This is the lower half of a drone's centre body. Four legs and a payload frame hang from it, and it closes the avionics bay from below.

Positions are from the body's middle, heights from the ground.

- Upper half: 410 mm square, joined at 436 high. Along four horns on the diagonals the joint climbs from 436 at 254 out to 476 at 365 out.
- Legs: on each diagonal, a face centred 333 out and 398 high, tilted 29°. Four M4 screws in 6 mm sleeves at ±24 along and ±17 across, and two 4 mm pegs at 33, ±13. Inside each face an aluminium plate, 58 x 44 and 4.76 thick, is glued to the wall; the sleeves bear on it, and it spreads the leg's pull. The two lower screws are threaded into it, and the two upper ones pass through it into ties that run up to the upper half.
- Payload hangers: tops at 368 high, M4 screws at (±75, ±64).
- M8 studs at (±108, 0) and (0, -130); a cable grommet for a 12 mm hole in the middle.
- Hard landing: 440 N up at one foot, 215 mm outside its hip.
- Outdoors, in rain; water must run out.
- 100 a year, as light as possible.

The part must be light, yet reach from a flat belly into four deep horns. I mould it in glass-filled nylon, with the gate in the middle, where the 12 mm cable hole is drilled afterwards.

The wall is 2.1 mm. The melt runs about 440 mm to the top of a horn's end, some 210 times the wall, so I don't go thinner. The flanks lean 9° and leave the mould freely.

The belly is flat and would drum, so ribs 1.3 mm thick cross it along the lines of the hangers. Each hanger gets a conical well that reaches 13 mm below the belly and brings the wall down to the hanger's top.

The leg faces follow the 29° tilt. Their screw holes are 6.2 mm, to pass the sleeves that carry the preload. Holes on tilted faces would need slides in the mould, so they are drilled. Each well and each horn has a 3 mm drain at or near its lowest point.

The part in CadQuery (millimetres):

```python
"""Lower body."""

import math
import cadquery as cq

CLEAR = {3: 3.4, 4: 4.5, 5: 5.5}  # clearance holes
DRAFT = 1
LIMITER = {4: (6, 4.3), 5: (7, 5.3)}
SLEEVED_HOLE = {d: outside + 0.2 for d, (outside, _) in LIMITER.items()}
DRAIN = 3
BODY_HALF, BODY_CORNER = 205, 40
BELLY_WALL = 2.1
BELLY_Z, CREASE_Z, LIP_Z = 381, 436, 476
FLANK_LEAN, BELLY_ROUND, HORN_ROUND, BODY_BLEND = 9, 18, 5, 3
HORN_ROOT, HORN_KNEE = (254, 36, CREASE_Z), (365, 31, LIP_Z)  # ends of the crease along a horn's side
BODY_PARTING = [HORN_ROOT[::2], HORN_KNEE[::2]]
HORN_END = 387
BUMP, BUMP_Z, BELLY_RIB = (62, 32), 368, (1.3, 9)  # ribs: thick, high
GROMMET = (12, 8, 2)
SUMP_R, WELL_DRAIN = 291, 11  # drains at a horn's lowest point, and beside a hanger
HIP_R = 333
HIP_Z = 398
LEG_SPLAY = 29
LEG_FLANGE = [(46, 0), (45.5, 11), (22, 30)]
LEG_SCREW, LEG_PEG = (24, 17), (33, 13, 4)
HANGER_AT = (75, 64)
AERIAL_X = 108
RANGER_Y = -130
REACH = 700


def sin(a):
    return math.sin(math.radians(a))


def cos(a):
    return math.cos(math.radians(a))


def tan(a):
    return math.tan(math.radians(a))


def both(x, y):
    return [(x, y), (x, -y)]


def four(x, y):
    return [(x, y), (-x, y), (-x, -y), (x, -y)]


def pin(place, d, start, end):
    """A round along the z of a place."""
    return cq.Solid.makeCylinder(d / 2, end - start, cq.Vector(0, 0, start)).moved(place)


def hanger_cones(bottom, top, height, z):
    """A cone standing at z at each hanger."""
    cone = cq.Solid.makeCone(bottom, top, height, cq.Vector(0, 0, z))
    return cq.Workplane().pushPoints(four(*HANGER_AT)).eachpoint(lambda place: cone.moved(place))


def seam(*parts):
    """A test for the edges along which joined parts meet."""
    def meets(edge):
        spot = cq.Vertex.makeVertex(*edge.positionAt(0.5).toTuple())
        return all(min(spot.distance(shape) for shape in part.vals()) < 0.005 for part in parts)
    return meets


def facet(a, b, c, inside):
    """The plane through three points that faces away from a fourth."""
    a, b, c, inside = (cq.Vector(*p) for p in (a, b, c, inside))
    normal = (b - a).cross(c - a)
    return cq.Plane(a, normal=normal if normal.dot(inside - a) < 0 else normal * -1)


def faceted(planes, inset):
    """The solid inside planes and their mirror images across XZ, with rounded edges, made smaller by inset."""
    planes = planes + [cq.Plane((p.origin.x, -p.origin.y, p.origin.z), normal=(p.zDir.x, -p.zDir.y, p.zDir.z)) for p in planes if abs(p.zDir.y) > 1e-6]
    block = cq.Workplane(origin=(180, 0, 350)).box(300, 120, 160, centered=(False, True, False))
    for plane in planes:
        block = block.cut(cq.Workplane(plane).workplane(offset=-HORN_ROUND).rect(2 * REACH, 2 * REACH).extrude(REACH))
    # shelling without openings leaves a hollow; its outer skin is the rounded block
    hollow = block.solids().val().shell([], HORN_ROUND - inset)
    return cq.Solid.makeSolid(max(hollow.Shells(), key=lambda skin: skin.Area()))


CORNERS = [cq.Location((0, 0, 0), (0, 0, 1), 45 + 90 * k) for k in range(4)]
HIP = cq.Location((HIP_R, 0, HIP_Z), (0, -LEG_SPLAY, 0))


def body_side():
    """The room below the body's parting, which climbs along each horn."""
    (root, low), (_, high) = BODY_PARTING
    climb = (
        cq.Workplane("XZ")
        .polyline([(root, low - 100), *BODY_PARTING, (REACH, high), (REACH, low - 100)])
        .close()
        .extrude(100, both=True)
        .val()
    )
    below = cq.Workplane(origin=(0, 0, CREASE_Z - 300)).box(2 * REACH, 2 * REACH, 300, centered=(True, True, False))
    return below.union(cq.Workplane().newObject([climb.moved(corner) for corner in CORNERS]))


def body_form(inset=0.0):
    """The lower half as a solid, made smaller by inset; it runs on a little past the parting."""
    heights = (BELLY_Z + inset, CREASE_Z + 3)
    sections = []
    for z in heights:
        less = (CREASE_Z - z) * tan(FLANK_LEAN) + inset / cos(FLANK_LEAN)
        section = cq.Sketch().rect(2 * (BODY_HALF - less), 2 * (BODY_HALF - less)).vertices().fillet(BODY_CORNER - less)
        sections.append(section.moved(cq.Location((0, 0, z))))
    middle = cq.Workplane().placeSketch(*sections).loft(ruled=True).faces("<Z").edges().fillet(BELLY_ROUND - inset)

    def spot(x, y):
        return (HIP * cq.Location((x, y, 0))).toTuple()[0]

    core = (330, 0, 450)
    (tip, _), (_, blunt), (shoulder, wide) = LEG_FLANGE
    planes = [
        cq.Plane(spot(0, 0), normal=(sin(LEG_SPLAY), 0, -cos(LEG_SPLAY))),
        facet(HORN_ROOT, HORN_KNEE, spot(0, wide + 1), core),
        facet(spot(tip + 1, 0), spot(tip + 1, 1), (HORN_END, 0, LIP_Z), core),
        facet(spot(tip + 1, blunt + 1), spot(shoulder + 1, wide + 1), (HORN_END, 22, LIP_Z), core),
        facet(spot(-tip - 2, 0), spot(-tip - 2, 1), (HORN_ROOT[0], 0, BELLY_Z + 8), core),
        facet(spot(-tip - 2, blunt + 3), spot(-shoulder - 2, wide + 2), (HORN_ROOT[0], HORN_ROOT[1], BELLY_Z + 14), core),
    ]
    horn = faceted(planes, inset)
    horns = cq.Workplane().newObject([horn.moved(corner) for corner in CORNERS])
    meets = seam(middle, horns)
    form = (
        middle.union(horns)
        .edges()
        .filter(lambda edge: edge.positionAt(0.5).z < heights[1] - 0.01 and meets(edge))
        .fillet(BODY_BLEND + inset)
    )

    bumps = hanger_cones(BUMP[1] / 2 - inset * 0.4, BUMP[0] / 2 - inset * 0.4, BELLY_Z - BUMP_Z + 1, BUMP_Z + inset)
    return (
        form.union(bumps)
        .edges().filter(seam(form, bumps)).fillet(BODY_BLEND + inset)
        .edges("<Z").fillet(HORN_ROUND - inset)
    )


def body_lower_blank():
    """The lower half as it leaves the mould."""
    thick, high = BELLY_RIB
    ribs = (
        cq.Workplane(origin=(0, 0, BELLY_Z + 1))
        .pushPoints(both(0, HANGER_AT[1]))
        .rect(2 * BODY_HALF, thick)
        .extrude(high + 1, taper=DRAFT)
    )
    ribs = ribs.union(
        cq.Workplane(origin=(0, 0, BELLY_Z + 1))
        .pushPoints([(HANGER_AT[0], 0), (-HANGER_AT[0], 0)])
        .rect(thick, 2 * BODY_HALF)
        .extrude(high + 1, taper=DRAFT)
    )
    ribs = ribs.cut(hanger_cones(BUMP[0] / 2 + 1, BUMP[0] / 2 + 12, high + 4, BELLY_Z))
    ribs = ribs.intersect(body_form(BELLY_WALL / 3))

    shell = body_form().cut(body_form(BELLY_WALL)).intersect(body_side())
    meets = seam(shell, ribs)
    shell = (
        shell.union(ribs)
        .edges()
        .filter(lambda edge: edge.Length() > high and meets(edge))
        .fillet(thick / 2)
    )
    screws = (
        cq.Workplane(origin=(0, 0, BUMP_Z))
        .pushPoints(four(*HANGER_AT))
        .circle(CLEAR[4] / 2)
        .extrude(4, both=True)
    )
    return shell.cut(screws)


def belly_holes():
    """Holes drilled in the lower half: a place whose z points into the wall, and the diameter."""
    hips = [(corner * HIP * cq.Location((x, y, 0)), d) for corner in CORNERS for spots, d in ((four(*LEG_SCREW), SLEEVED_HOLE[4]), (both(*LEG_PEG[:2]), LEG_PEG[2] + 0.2)) for x, y in spots]
    belly = [((0, 0), GROMMET[0]), *[((s * AERIAL_X, 0), 8.2) for s in (1, -1)], ((0, RANGER_Y), 8.2)]
    drains = [cq.Location((x, y, BUMP_Z)) for x, y in four(HANGER_AT[0] - WELL_DRAIN, HANGER_AT[1])]
    drains += [corner * HIP * cq.Location(((SUMP_R - HIP_R) / cos(LEG_SPLAY), 0, 0), (0, LEG_SPLAY, 0)) for corner in CORNERS]
    return hips + [(cq.Location((x, y, BELLY_Z)), d) for (x, y), d in belly] + [(place, DRAIN) for place in drains]


def make_body_lower():
    pins = [pin(place, d, -2, BELLY_WALL + 2) for place, d in belly_holes()]
    return body_lower_blank().cut(cq.Workplane().newObject(pins))


result = make_body_lower()
```
